- Sits between each end of a gas spring and the eye that it pushes.
- Force: up to 51 kN, always in compression, along the axis.
- Spring side: a flat end 76 mm across. On the barrel it widens to 92 mm, 13 mm behind that end.
- An M20 stud stands 43 mm out of the spring's end. 18 mm of it must screw into the eye.
- Eye side: a flat face of 64 × 45 mm, with the M20 thread in its middle.
- It must hold the spring's end central and spread the force from the round end onto the smaller face.
- Fits either end of the spring.
- 600 a year.

Everything here is round about one axis, so the collar is turned from C45 bar in plain steps.

The stud's length sets the web: 43 - 18 = 25 mm. That is thick enough for its work. The spring's end overhangs the eye's face by at most (76 - 45) / 2 = 15.5 mm, less than the web's thickness, so the force spreads without much bending. On the eye's face it comes to about 20 MPa.

A recess 76.2 mm wide and 12 mm deep holds the spring's end central. Being 1 mm shallower than the barrel's step, it lets the end seat on the web and not on the rim. The stud passes through a 21 mm hole. The outside is 98 mm, 3 mm beyond the barrel all round, with 2 mm chamfers.

CAD program (CadQuery, mm):

```python
"""Balancer collar."""

import cadquery as cq

COLLAR_L = 37
COLLAR_RECESS = 12
BARREL_D = 92
PLUNGER_D = 76
SPRING_STUD = (20, 18)
COLLAR_WEB = COLLAR_L - COLLAR_RECESS
COLLAR_D = BARREL_D + 6
BORE_D = SPRING_STUD[0] + 1
RECESS_D = PLUNGER_D + 0.2
LEAD = 2

collar = (
    cq.Workplane("XY")
    .circle(COLLAR_D / 2)
    .extrude(COLLAR_L)
    .faces(">Z")
    .workplane()
    .cboreHole(BORE_D, RECESS_D, COLLAR_RECESS)
)

# square edges at both ends
collar = collar.faces("<Z or >Z").edges().chamfer(LEAD)

# mouth of the bore in the recess floor
bore_mouth = cq.selectors.BoxSelector(
    (-BORE_D, -BORE_D, COLLAR_WEB - 1),
    (BORE_D, BORE_D, COLLAR_WEB + 1),
    boundingbox=True,
)
result = collar.edges(bore_mouth).chamfer(LEAD)
```
